- Stiffens the inside of the welded steel box on which a take-out robot's beam rests.
- Stands upright across the box. The side plates' inner faces are 128 mm apart; the foot's top and the flange's underside are 393.5 mm apart.
- The robot overhangs far to one side. Take 25 kN straight down on one rib, as if the side plates gave no help.
- The flange goes on last and is welded to the side plates alone.
- Dry hall; the box is painted outside.
- 120 a year.

The rib has to pass 25 kN from flange to foot and keep the box square. The box is a steel weldment, so the rib is S235 plate, laser-cut with no bends and no machining.

It fills the opening, 128 x 393.5 mm, and is 5 mm thick. The section is 128 x 5 = 640 mm², so the stress is 39 MPa against a yield of 235.

Buckling doesn't decide either. Both long edges are welded to the side plates, which leaves a free width of only 26 thicknesses, and such a plate yields before it buckles. The foot edge is welded too. The top edge only bears against the flange, which is enough for a load that pushes down.

There are no holes or cut-outs, so the rib fits either way round.

The part in FreeCAD (millimetres):

```python
"""Pedestal rib."""

import FreeCAD as App
import Part
from FreeCAD import Vector

PEDESTAL_W = 140
SIDE_T = 6
WEB_T = 5
PEDESTAL_H = 393.5

height = PEDESTAL_H

rib = Part.makeBox(
    WEB_T,
    PEDESTAL_W - 2 * SIDE_T,
    height,
    Vector(-WEB_T / 2, SIDE_T - PEDESTAL_W / 2, -height),
)

result = rib
Part.show(result)
```
